This screw opens and closes a robot's claw by moving a bronze nut. The datum is the grip motor's mounting face; all positions are along the axis.

- Motor tang: 4 mm thick on a 6 mm shaft, from 4.5 to 12.5 mm; 0.85 N m.
- Thrust washer, 10 mm bore, with its face at 5 mm. It takes the thrust when the jaws open.
- Two plain bushes, 8 mm bore, from 17 to 23.5 and 77.5 to 84 mm. The first has a 15 mm flange at 17 mm, which takes the closing thrust. The screw goes in through both from the motor's side.
- Nut: M8, 12 mm long, travelling between 85.5 and 128.5 mm.
- Thrust 620 N, 770 at peak.
- The nut drives the jaws by two pins, 24 mm to either side of the axis. With the load on one jaw, all the thrust acts on one pin: the nut tips against the screw with 15 N m, 18.5 at peak, and nothing else holds it square. The pins run in slanting slots, which also push the loaded pin toward the axis. This bends the screw most with the pin at 94 mm, where the push is 220 N at peak.
- Damp and grit are possible.
- 150 a year.

The tipping couple decides the material, not the thrust. At the second bush's end, 84 mm, the side push adds 220 N x 10 mm = 2.2 N m to the peak of 18.5. At the thread's root, 6.47 mm, these 20.7 N m bend the screw with 20,700 / 26.6 = 778 MPa, and the thrust adds 770 / 32.9 = 23. 42CrMo4 bar sold tempered to 30 HRC yields near 800 MPa, which leaves nothing to spare. So I have the bar tempered to 38 HRC, where it yields near 1,000. Carbide tools still turn and thread it, so no hardening follows that could bend a slender part. Electroless nickel keeps rust off; steel this hard is baked near 200 °C straight after plating, against hydrogen cracks.

The screw turns while it is bent, so the stress in the thread reverses, and a cut thread cracks in time under far less. How many grips with one jaw it stands is open: trial screws must run with one jaw blocked until they break, and that sets when the screw is changed.

The journal is 7.95 mm and runs in both bushes. The thread starts at 83 mm and runs out into it without an undercut, which would be the weakest place just where the bending is high.

The 15 mm head lies between washer and bush flange with 0.1 mm of play, so it takes thrust both ways. Its slot is 4.2 mm wide and ends at 13 mm, so the motor's tang floats and feels no thrust. A centre hole in the far end supports the bar while turning.

The part in build123d (millimetres):

```python
"""Grip screw."""

from build123d import *

SIDE_VIEW = Location(Plane.XZ)
CUT = Mode.SUBTRACT
BELOW = (Align.CENTER, Align.CENTER, Align.MAX)
LEAD_IN = 0.5
TANG = 4
TANG_SLOT = TANG + 0.2  # the motor's tang floats in the grip screw's head
SPINDLE_HEAD = (65, 83)
GRIP_THREAD = (SPINDLE_HEAD[1], 129)
GRIP_HEAD, GRIP_JOURNAL = 17, 7.95  # the journal runs in both bushes, and the thread runs out into it


def block(x, y, z, radius=0, mode=Mode.ADD, plane=Plane.XY):
    """A block between limits; its upright edges may be rounded."""
    with BuildSketch(plane.offset(z[0]), mode=Mode.PRIVATE) as plan:
        with Locations((sum(x) / 2, sum(y) / 2)):
            if radius:
                RectangleRounded(x[1] - x[0], y[1] - y[0], radius)
            else:
                Rectangle(x[1] - x[0], y[1] - y[0])
    extrude(plan.sketch, z[1] - z[0], dir=plane.z_dir, mode=mode)


def outline(*points):
    """A face through corners (x, y) or (x, y, radius)."""
    face = Face(Wire.make_polygon([p[:2] for p in points]))
    for x, y, *radius in points:
        if radius:
            face = face.fillet_2d(radius[0], [face.vertices().sort_by_distance((x, y, 0))[0]])
    return face if face.normal_at().Z > 0 else -face


def turned(outside, inside=(), edge=LEAD_IN):
    """Revolves steps (diameter, from z, to z) about z, with a lead-in at both ends of outside and bore."""
    def side(steps, way):
        points = [(d / 2, z) for d, z0, z1 in steps for z in (z0, z1)]
        (r0, z0), (r1, z1) = points[0], points[-1]
        return [(r0 + way * edge, z0), (r0, z0 + edge), *points[1:-1], (r1, z1 - edge), (r1 + way * edge, z1)] if edge else points
    bore = side(inside, 1) if inside else [(0, outside[0][1]), (0, outside[-1][2])]
    revolve(outline(*side(outside, -1), *bore[::-1]).moved(SIDE_VIEW), Axis.Z)


with BuildPart() as screw:
    turned([(15, 5.1, GRIP_HEAD), (GRIP_JOURNAL, GRIP_HEAD, GRIP_THREAD[0]), (8, *GRIP_THREAD)])
    block((-8, 8), (-TANG_SLOT / 2, TANG_SLOT / 2), (5, 13), mode=CUT)
    with Locations((0, 0, GRIP_THREAD[1])):
        Cone(0, 1.15, 2, align=BELOW, mode=CUT)  # centre hole

result = screw.part
```
